Two batteries sit one above the other in a patient lift's control box. Each needs a shelf that holds it when the lift bumps over a doorsill or is laid down in a van.

- The battery weighs 1.15 kg and measures 56 × 79 mm, 99 mm high. Its terminals are on top, near the service door. It slides in from the door, 79 mm deep, and a foam pad on the closed door then keeps it in.
- Two upright steel sheets, 70 mm apart, stand either side of it. The shelf is fixed to both. The battery touches the rear sheet; a foam pad fills the 14 mm at the front.
- Beyond the battery's far face there are 4 mm of room. The next shelf's underside is 130 mm above the battery's seat.
- Two leads pass up through the upper shelf in a grommet for an 8 mm hole, 11 mm across, 7 mm from the front sheet and 74.5 mm from the battery's far face.
- Both shelves are the same: 800 a year.

The upright sheets already hold the battery front and rear. The shelf therefore needs only a floor, a stop at the far end and something to hold the battery down, which makes one strip with two bends.

The floor spans the 70 mm between the sheets. The far side rises against the battery, and its top turns back as a lip 18 mm wide. The lip reaches 16 mm over the battery, 2 mm above it, so the battery slides under it but can't jump out. The terminals, near the door, stay free.

I use 2 mm DC01, which bends cleanly at a 2 mm inside radius and welds to the sheets. It takes up 2 of the 4 mm at the far end.

The grommet's hole lies in the strip of floor beside the battery, where the grommet's rim clears the battery by 1.5 mm. The blank is laser-cut. The lip is bent first, then the side.

CAD program (CadQuery, mm):

```python
"""Battery tray. The battery slides in from the door's side (-y), under a lip that holds it down.

The front sheet is at x = -92, the rear sheet at x = -162, the battery's far face at y = 42.5 and its seat at z = 0.
"""

import cadquery as cq

TUBE = 60
MAST_X = -60
MAST_REAR = MAST_X - TUBE / 2
CHASSIS_T = 2
CHASSIS_X = MAST_REAR - CHASSIS_T
BATTERY = (56, 79, 99)
BATTERY_Y = 3
BACKING_X = -162
BACKING = (84, 270)
TRAY_LIP = 18
GROMMET_HOLE = 8
TRAY_GROMMET = (-99, -32)

r = 2 * CHASSIS_T
far, top = BATTERY_Y + BATTERY[1] / 2 + CHASSIS_T, BATTERY[2] + r
section = [
    (-BACKING[0] / 2, -CHASSIS_T),
    (far, -CHASSIS_T),
    (far, top),
    (far - TRAY_LIP, top),
    (far - TRAY_LIP, top - CHASSIS_T),
    (far - CHASSIS_T, top - CHASSIS_T),
    (far - CHASSIS_T, 0),
    (-BACKING[0] / 2, 0),
]
tray = (
    cq.Workplane("YZ", origin=(BACKING_X, 0, 0))
    .polyline(section)
    .close()
    .extrude(CHASSIS_X - BACKING_X)
    # inside of the bends, then outside
    .edges("|X and >>Y[-2]")
    .fillet(r - CHASSIS_T)
    .edges("|X and >Y")
    .fillet(r)
    .copyWorkplane(cq.Workplane("XY"))
    .pushPoints([TRAY_GROMMET])
    .hole(GROMMET_HOLE, 2 * CHASSIS_T)
)

result = tray
```
